- Holds a lift motor upright on a moving carriage. The motor's shaft is the lead screw that raises and lowers a slide rack.
- Datums: the front face of the upright carriage plate, the screw's axis and the motor's top face.
- The screw's axis must stand 26 mm in front of the plate and parallel to it.
- Motor: NEMA 17, 42.3 mm square, below this part. Spigot 22 mm diameter, 2 mm high; four M3 threads, 5 mm deep, on a 31 mm square.
- Carriage plate: two 4.5 mm holes, 16 mm apart, one each side of the axis and 5 mm above the motor's face, open to a hex key from behind.
- Load: about 120 N along the screw, up or down, if the lift is blocked.
- Room: 25 mm to the left of the axis, where an end plate passes; 43 mm above the motor's face, where a fixed deck reaches over the mount's front edge.
- 200 a year; occasional solvent drips.

The screw must run parallel to the plate, so the motor's seat and the face against the plate have to be square to each other. Milling one block of 6061-T6 gives both directly, where a bent bracket would depend on its bend angle. Black anodising protects it from drips.

The block is 43 x 47 x 10 mm, just wider than the motor. Its rear face lies 26 mm from the axis, which leaves about 5 mm between motor and plate. A 22.5 mm hole centres the spigot, and four 3.4 mm holes take the motor's screws.

Two M4 threads, 10 mm deep, enter the rear face at ±8 mm. There they pass between the motor's screws and stop short of the large hole. The 10 mm thickness leaves 3 mm of metal above and below them.

Beside the large hole the section is 20.5 x 10 mm. Even with the full lever, a blocked lift gives 120 x 26 / 342 = 9 MPa.

CAD program (build123d, mm):

```python
"""Motor mount."""

from build123d import *

BEAM_Y = 311
GUIDE_H = 16
MOTOR_HOLES = 31
PILOT_D = 22.5
PLATE_T = 10
PLATE_BACK = BEAM_Y - GUIDE_H
PLATE_Y = PLATE_BACK - PLATE_T
SLIDE_T = 20
SLIDE_BACK = PLATE_Y - GUIDE_H
SLIDE_Y = SLIDE_BACK - SLIDE_T
SCREW_Y = SLIDE_Y + SLIDE_T / 2
MOUNT_T = 10
THREAD_PITCH = {3: 0.5, 4: 0.7, 5: 0.8}
CLEAR = {3: 3.4, 4: 4.5, 5: 5.5}
X, Y, Z = Vector(1, 0, 0), Vector(0, 1, 0), Vector(0, 0, 1)
SIDES = (-1, 1)


def at(x, y, z, up=Z, along=None):
    """A place whose z points along up: for a screw, from the work toward its head."""
    return Plane((x, y, z), x_dir=along or (Y if abs(up.X) == 1 else X), z_dir=up).location


def square(a, b=None):
    return [(i * a / 2, j * (b or a) / 2) for i in SIDES for j in SIDES]


MOTOR_FIX = [Pos(x, y) for x, y in square(MOTOR_HOLES)]
FOOT_FIX = [at(s * 8, PLATE_Y - SCREW_Y, 0, Y) for s in SIDES]


def block(x0, x1, y0, y1, z0, z1, mode=Mode.ADD):
    with Locations((x0, y0, z0)):
        Box(x1 - x0, y1 - y0, z1 - z0, align=Align.MIN, mode=mode)


def drill(places, d, depth=4):
    with Locations(*places):
        Hole(d / 2, depth)


def tap(places, d, depth, run_out=3):
    """Blind threads, drilled run_out pitches deeper."""
    drill(places, d, depth)
    drill(places, d - THREAD_PITCH[d], depth + run_out * THREAD_PITCH[d])


with BuildPart() as p:
    block(-21.5, 21.5, -21, PLATE_Y - SCREW_Y, 0, MOUNT_T)
    fillet(p.edges().filter_by(Axis.Z).group_by(Axis.Y)[0], 3)
    Hole(PILOT_D / 2)
    drill(MOTOR_FIX, CLEAR[3], MOUNT_T + 1)
    tap([Pos(0, 0, MOUNT_T / 2) * f for f in FOOT_FIX], 4, 10)

result = p.part
```
